A pallet of up to 200 kg travels on two chains. When a lift raises the pallet, a carrier stays behind on the chains; design that carrier. Datum: its centre on the chain surface, x along the travel.

- Chain rollers touch it at y = ±230.
- Conveyor walls guide it: inner faces 520 mm apart, tops 9 mm above the chain surface. The 520 mm wide pallet lies on the carrier and must clear them.
- A lift plate of 700 × 320 mm, corners R15, rises through it.
- Two pins with 16 mm press shanks stand up at (−500, −190) and (460, 190) and hold the pallet loosely.
- A stop meets its front edge at x = 620 with about 950 N.
- A data tag, 10 mm across and 4.5 mm deep, is read from below at (0, 195).
- 30 a year.

A flat frame does this, so it is laser cut from 10 mm S235 and nickel plated. Ten millimetres lifts the pallet 1 mm clear of the wall tops, and steel stands up to the rollers and the stop.

At 518 mm wide it runs between the walls with 1 mm on each side. Its length of 1,240 mm puts the front edge where the stop meets it.

The 800 × 360 mm window clears the lift plate by 50 mm at each end and 20 mm at each side. That leaves 79 mm wide side bars, which lie over the chains, and 220 mm end bars with room for the pins. The rollers support the side bars all along, so bending is slight.

The pin holes are reamed to 16 mm and countersunk 1 mm, so that the pins' shoulders seat flat. A 10.2 mm hole takes the tag, set flush with the lower face.

CAD program (CadQuery, mm):

```python
"""Skid. The frame that stays on the chains while the pallet is raised."""

import cadquery as cq

PIN_LEAD = 1
SKID, SKID_T, SKID_WINDOW, SKID_PIN_AT, SKID_PIN_D = (1240, 518), 10, (800, 360), [(-500, -190), (460, 190)], 20
DATA_TAG, DATA_TAG_AT = (10, 4.5), (0, 195, 0)  # over the tag reader


def pin_holes(piece, d, points):
    """Reamed for a locating pin's shank, and countersunk on top."""
    return (
        piece.faces(">Z")
        .workplane(origin=(0, 0, 0))
        .pushPoints(points)
        .cskHole(d - 4, d - 4 + 2 * PIN_LEAD, 90)
    )


window = cq.Workplane("XY").rect(*SKID_WINDOW).extrude(SKID_T).edges("|Z").fillet(20)
piece = cq.Workplane("XY").rect(*SKID).extrude(SKID_T).edges("|Z").fillet(30).cut(window)
piece = pin_holes(piece, SKID_PIN_D, SKID_PIN_AT)
piece = piece.pushPoints([DATA_TAG_AT]).hole(DATA_TAG[0] + 0.2)

result = piece
```
